- Closes the far end of a linear axis and holds one end of its long top cover. Datum: middle of the base (y), its underside (z); mm.
- The base's end face is 120 wide, with M5 threads at (±24, 17) and (±13, 6), and 4 mm dowels standing out 6 at (±55.5, 20.5).
- The cover ends flush with the base. Its top is at z 70.5, flat over 62, then slopes 20° down to a width of 97. Its edges are rounded: radius 9 between flat and slope, 1.5 between slope and side. It has M5 threads at (±36, 62.5).
- Behind the plate, two belt-tension screws at (±20, 37.9) must be turned with a 4 mm hexagon key while the plate is on.
- Load: half of the 2.7 kg cover, and a hand leaning on it with 75 N.
- Up to 20 of length is free beyond the base; nothing may stand out from the plate.
- 400 needed yearly.

The plate has to locate on the base, carry the cover and let a key through. I mill it from 6061-T6, 12 mm thick. The M5 heads are sunk 5.5 mm, so they lie below the face and still have 6.5 mm of metal under them.

The outline is 120 mm wide over the base and steps in at z 56 to follow the cover's flat top and slopes, so no edge stands proud of the cover.

One dowel enters a reamed 4 mm hole. The other enters a slot 4.6 mm long across the plate, which absorbs error in the 111 mm between them. Two 6.6 mm holes pass the hexagon key, about 4.6 mm over its corners, so the belt is tightened without taking anything off.

The model, in build123d:

```python
"""Far end plate."""

import math
from build123d import *

AHEAD = (1, 0, 0)
BACK = (-1, 0, 0)
SIDES = (-1, 1)
FROM_TOP = (Align.CENTER, Align.CENTER, Align.MAX)
CLEAR = {3: 3.4, 4: 4.5, 5: 5.5}
SINK = {4: 8, 5: 9}  # counterbores
LEAD_IN = 0.3
DOWEL, DOWEL_L = 4, 12  # ISO 2338
DOWEL_DEEP = DOWEL_L / 2 + 1
DOWEL_SLOT = (4.6, 4.02)  # the second dowel of each pair meets a slot
BASE_W = 120
HALF = BASE_W / 2
PORTS = [(24, 17), (13, 6)]  # M5 screw ports, y and z
END_DOWEL = (55.5, 20.5)  # y and z
RAIL_Y = 36
COVER_Z = 70.5
COVER_HALF = 48.5
COVER_FLAT = 31
COVER_SLOPE = 20
CREST_R = 9
EAVE_R = 1.5
COVER_PORT_Z = 62.5  # the cover's two M5 threads
PLATE_T, PLATE_SHOULDER_Z, PLATE_CHAMFER, PLATE_R = 12, 56, 3, 3.5
PLATE_SINK = 5.5
KEY_HOLE = 6.6  # a hexagon key reaches the tension screws through the far plate
AXIS_Z = 39.5
HTD_5M = dict(pitch=5, back=1.15, land=0.57, tooth=[(0.65, 2.0), (1.35, 1.2), (1.5, 0)], groove_r=1.6, deep=2.2, tip_r=0.45)
BELT_PITCH = HTD_5M["pitch"]
MAIN_TEETH = 22
IDLER_TEETH = 24
IDLER_DROP = (IDLER_TEETH - MAIN_TEETH) * BELT_PITCH / (2 * math.pi)  # keeps the upper strand level
IDLER_Z = round(AXIS_Z - IDLER_DROP, 2)
CHEEK_IN = 15
CHEEK_OUT = 25
TENSION_Y = (CHEEK_IN + CHEEK_OUT) / 2
END_SCREWS = [(s * y, z) for y, z in PORTS for s in SIDES]
END_DOWELS = [(s * END_DOWEL[0], END_DOWEL[1]) for s in SIDES]
COVER_PORTS = [(s * RAIL_Y, COVER_PORT_Z) for s in SIDES]


def facing(at, out):
    """The place at a point on a face, with z pointing out of it."""
    return Plane(at, z_dir=out).location


def drilled(points, out, d, depth):
    with Locations(*[facing(p, out) for p in points]):
        Cylinder(d / 2, depth, align=FROM_TOP, mode=Mode.SUBTRACT)


def chamfered(points, out, d, size=LEAD_IN):
    with Locations(*[facing(p, out) for p in points]):
        Cone(d / 2, d / 2 + size, size, align=FROM_TOP, mode=Mode.SUBTRACT)


def reamed(points, out, d, depth):
    drilled(points, out, d, depth)
    chamfered(points, out, d)


def counterbored(points, out, size, sink, depth):
    drilled(points, out, CLEAR[size], depth)
    drilled(points, out, SINK[size], sink)


def mirrored(half):
    """A whole outline from the half that starts and ends on its middle line."""
    return half[1:-1] + [(-y, z) for y, z in half[-2:0:-1]]


def corners(sketch, points):
    """The sketch's vertices at these points, on both sides of its middle line."""
    return [v for v in sketch.vertices() if any(math.hypot(abs(v.X) - y, v.Y - z) < 0.01 for y, z in points)]


def facet(y):
    """Height of the cover's sloping facet."""
    return COVER_Z - (y - COVER_FLAT) * math.tan(math.radians(COVER_SLOPE))


CREST, EAVE = (COVER_FLAT, COVER_Z), (COVER_HALF, facet(COVER_HALF))


def end_plate_outline():
    """Flush with the outside of the cover."""
    neck = (COVER_HALF, PLATE_SHOULDER_Z)
    flank = [(0, 0), (HALF, 0), (HALF, PLATE_SHOULDER_Z - PLATE_CHAMFER), (HALF - PLATE_CHAMFER, PLATE_SHOULDER_Z)]
    with BuildSketch() as outline:
        Polygon(*mirrored([*flank, neck, EAVE, CREST, (0, COVER_Z)]), align=None)
        for corner, r in ((neck, PLATE_R), (EAVE, EAVE_R), (CREST, CREST_R)):
            fillet(corners(outline, [corner]), r)
    return outline.sketch


def end_plate():
    """The plate before its key holes and cover screw holes. The face toward the base lies at x = 0."""
    with BuildPart() as plate:
        extrude(Plane.YZ * end_plate_outline(), amount=PLATE_T, dir=BACK)
        counterbored([(-PLATE_T, y, z) for y, z in END_SCREWS], BACK, 5, PLATE_SINK, PLATE_T)
        reamed([(0, *END_DOWELS[0])], AHEAD, DOWEL, DOWEL_DEEP)
        with BuildSketch(Plane.YZ):
            with Locations(END_DOWELS[1]):
                SlotOverall(*DOWEL_SLOT)
        extrude(amount=-DOWEL_DEEP, mode=Mode.SUBTRACT)
    return plate.part


with BuildPart() as plate:
    add(end_plate())
    drilled([(0, s * TENSION_Y, IDLER_Z) for s in SIDES], AHEAD, KEY_HOLE, PLATE_T)
    counterbored([(-PLATE_T, y, z) for y, z in COVER_PORTS], BACK, 5, PLATE_SINK, PLATE_T)

result = plate.part
```
